Under a spraying drone, a 0.7 kg radar drum, 128 mm across its flange, has to hang between two level 22 mm tubes that run crosswise, 164 mm apart. With the drum's axis as datum and x forward, the tubes have upright holes for M4 bolts at x = ±82, y = ±46. The drum's top has M4 threads at x = ±36, y = ±36, and two more at x = 5, y = ±41 for a small tank coupling that stands above it; its cable plug comes up at x = 22, y = 48 and needs a 14 mm hole. A 3 g landing is the worst load, everything gets hosed and sprayed, and 10,000 are built a year.

All the faces are level and parallel, so a flat plate does the job with no bends. I blank it from 2 mm 5052-H32 sheet, which resists corrosion, and anodise it. A compound die pierces the holes and cuts the outline in one stroke, so the pattern stays true.

At 3 g the radar weighs about 21 N. Carried in the middle of a 164 mm span, that makes 0.86 N m. Across the section with the cable hole, 114 mm of metal remains and the stress is 11 MPa, so 2 mm is ample.

The plate is 186 mm long and 116 mm wide at its ends, which puts the centres of the tube bolts 11 to 12 mm from the edges. It widens to 128 mm in the middle to match the drum and keep metal round the cable hole. All ten screw holes are 4.5 mm, which lets the parts settle before they are tightened.

CAD program (build123d, mm):

```python
"""Radar bracket."""

import math
from build123d import *

def mirrored(half):
    """The whole outline from its half with y > 0."""
    return [*half, *[(x, -y, r) for x, y, r in reversed(half)]]


Z = Vector(0, 0, 1)
CLEAR = {3: 3.4, 4: 4.5, 5: 5.5, 6: 6.6}
MIDDLE = -15  # x of the drum's axis in the drone's coordinates; the plate itself is drawn from that axis
LEG_X = [MIDDLE + 82, MIDDLE - 82]
TANK_X = -10
LEG_SPAN = LEG_X[0] - MIDDLE
SHEET = 2
RADAR_PLAN = mirrored([(LEG_SPAN + 11, 58, 6), (50, 58, 8), (30, 64, 20), (-30, 64, 20), (-50, 58, 8), (-LEG_SPAN - 11, 58, 6)])
RADAR_HANGERS, RADAR_SCREWS = [(x, y) for x in (-LEG_SPAN, LEG_SPAN) for y in (-46, 46)], [(x, y) for x in (-36, 36) for y in (-36, 36)]
COUPLING_SCREWS, RADAR_LEAD = [(TANK_X - MIDDLE, y) for y in (-41, 41)], (22, 48)


def corners(points):
    """Each corner (x, y, radius) of an outline with the directions in and out."""
    spots = [Vector(p[0], p[1]) for p in points]
    for k, p in enumerate(spots):
        yield p, (p - spots[k - 1]).normalized(), (spots[(k + 1) % len(spots)] - p).normalized(), points[k][2]


def outline(points):
    """A closed wire through corners (x, y, radius)."""
    turns, edges = [], []
    for p, a, b, r in corners(points):
        half = math.acos(max(-1, min(1, a.dot(b)))) / 2
        run = r * math.tan(half)
        turns.append((p - a * run, p + (b - a).normalized() * (r / math.cos(half) - r) if r else None, p + b * run))
    for (start, mid, end), following in zip(turns, [*turns[1:], turns[0]]):
        if mid is not None:
            edges.append(Edge.make_three_point_arc(start, mid, end))
        edges.append(Edge.make_line(end, following[0]))
    return Wire(edges)


def prism(points, z0, z1, plane=Plane.XY):
    return Solid.extrude(Face(plane.offset(z0) * outline(points)), plane.z_dir * (z1 - z0))


def lean(length, angle):
    return abs(length) * math.tan(math.radians(angle))


def peg(at, along, d, length, angle=0):
    """A round feature, d across at its root, that narrows by its draft."""
    seat = Plane(origin=at, z_dir=along)
    return Solid.make_cone(d / 2, d / 2 - lean(length, angle), length, seat) if angle else Solid.make_cylinder(d / 2, length, seat)


def cut(*solids):
    for solid in solids:
        add(solid, mode=Mode.SUBTRACT)


def radar_bracket_holes():
    return [*[(x, y, CLEAR[4]) for x, y in RADAR_HANGERS + RADAR_SCREWS + COUPLING_SCREWS], (*RADAR_LEAD, 14)]


with BuildPart() as part:
    add(prism(RADAR_PLAN, 0, SHEET))
    cut(*[peg((x, y, 0), Z, d, SHEET) for x, y, d in radar_bracket_holes()])

result = part.part
```
